- Holds a panel fuse holder upright between two facing batteries, keeps them apart, and shields the holder's live lugs.
- The gap is 37.2 mm; each battery may be 1 mm longer.
- Holder: M20 x 1 neck, 9 mm long; collar and ring nut 25 mm in diameter, the nut 4 mm thick. A key 2.7 mm wide reaches 11.2 mm from the axis. Lugs hang to 45 mm below the collar; the knob rises 18 mm above the collar's seat.
- Heights: it stands on sticky tape; an insulated lid is 72.1 mm above that.
- Two 6 mm² wires are soldered to the lugs and leave sideways, along the gap.
- The knob is turned by hand at service.
- Worst load: 795 N between the batteries.
- The module has three more such gaps without a fuse; sharing stock with the parts there is welcome.
- 2,000 a year.

One extruded box section can serve all four gaps, so I saw the carrier from it: flame-retardant ABS, 34 mm wide with 2.5 mm walls, cut 36 mm long. It is 50 mm high: the lugs end 2.5 mm above its bottom wall, and the knob stays 4.1 mm under the lid. Inside, 29 mm of width takes the 25 mm ring nut, which slides in from an open end. The wires leave by an open end too, while the walls stand between the lugs and the batteries.

A 20.25 mm hole in the top wall passes the neck. Wall and nut take 6.5 mm of its 9 mm thread. A keyway, 3 mm wide and reaching 11.5 mm from the axis, stops the holder turning with the knob.

The hole weakens the top wall. Across it, 14.4 x 2.5 mm remains for half the load: 398 / 36 = 11 MPa, which ABS bears. Drilling and one notching cut are the only work after the saw.

CAD program (CadQuery, mm):

```python
"""Fuse carrier. A bay spacer with a keyed hole for the fuse holder, whose lugs it shields.
z = 0 is at half its height, 25 mm above the tape; x runs along the gap."""

import cadquery as cq

SPACER_L, SPACER_W, SPACER_H = 36, 34, 50           # box section, with room beside it for two long batteries
SPACER_WALL, SPACER_R = 2.5, 4
HOLDER_HOLE = 20.25
KEY_W, KEY_TO = 3, 11.5                             # keyway against turning


def make_bay_spacer():
    """Keeps facing batteries and their tabs apart"""
    bore = (
        cq.Workplane("XY")
        .box(SPACER_L, SPACER_W - 2 * SPACER_WALL, SPACER_H - 2 * SPACER_WALL)
        .edges("|X")
        .fillet(SPACER_R - SPACER_WALL)
    )
    return (
        cq.Workplane("XY")
        .box(SPACER_L, SPACER_W, SPACER_H)
        .edges("|X")
        .fillet(SPACER_R)
        .cut(bore)
    )


holder_hole = (
    cq.Workplane("XY")
    .circle(HOLDER_HOLE / 2)
    .extrude(SPACER_H)
    .moveTo(KEY_TO / 2, 0)
    .rect(KEY_TO, KEY_W)
    .extrude(SPACER_H)
)

carrier = make_bay_spacer().cut(holder_hole)

result = carrier
```
